A wash bar at the front of a street washer hangs from a steel frame that swings about an upright pivot. Design the frame's upper crosspiece, 30 a year.

From its middle: two posts of 31.75 mm square tube end beneath it, 146 to either side. A 6.35 mm plate, 96 wide at its root, is welded under the middle and leads to the pivot 45 behind. On top, a 28.6 mm round stub is welded 146 to the left, and M6 screws are needed 116 to the left and 146 to the right. When the bar hits an obstacle, the swing actuator loads the right post until a safety pin breaks; up to 2.1 kN of this reaches the crosspiece's end, mostly fore and aft. The frame hangs in spray.

The worst load bends the crosspiece backward between a post and the edge of the pivot plate: 2,100 N × (146 − 48) mm = 206 N m. Square S355 tube of 31.75 with a 3 mm wall and corners rounded to 6 has a section modulus of 2,685 mm³, so the stress is 77 MPa. That leaves plenty for shocks, and the tube matches the posts for welding.

It is sawn square at 323.75, which brings its ends flush with the posts' outer faces. Lying on the posts rather than between them, it needs no fitted length, and its open ends let water out.

A 3 mm wall holds too little M6 thread, so each screw gets a rivet nut in a 9 mm hole, drilled through the top wall only. In fore-and-aft bending those holes lie near the middle of the section, where stress is low. The stub needs no hole. The flat on top is 19.75 wide, so the stub overhangs the rounded corners by 4.4 at front and back, and its weld must fill the gap there, about 1.9 at most.

The model, in OpenSCAD:

```openscad
// Head top.

$fn = 96;

TUBE_WALL = 3;
NUT_HOLE = 9;
POST = 31.75;
HEAD_SCREW_XS = [-146, 116];
HEAD_POST_X = 146;
size = POST;
wall = TUBE_WALL;
length = 2 * HEAD_POST_X + POST;

module rounded_square(size, r) {
    offset(r = r)
        square(size - 2 * r, center = true);
}

module tube() {
    rotate([90, 0, 90])
        linear_extrude(height = length, center = true)
            difference() {
                rounded_square(size, 2 * wall);
                rounded_square(size - 2 * wall, wall);
            }
}

difference() {
    tube();
    for (x = HEAD_SCREW_XS)
        translate([x, 0, 0])
            cylinder(d = NUT_HOLE, h = 2 * size);
}
```
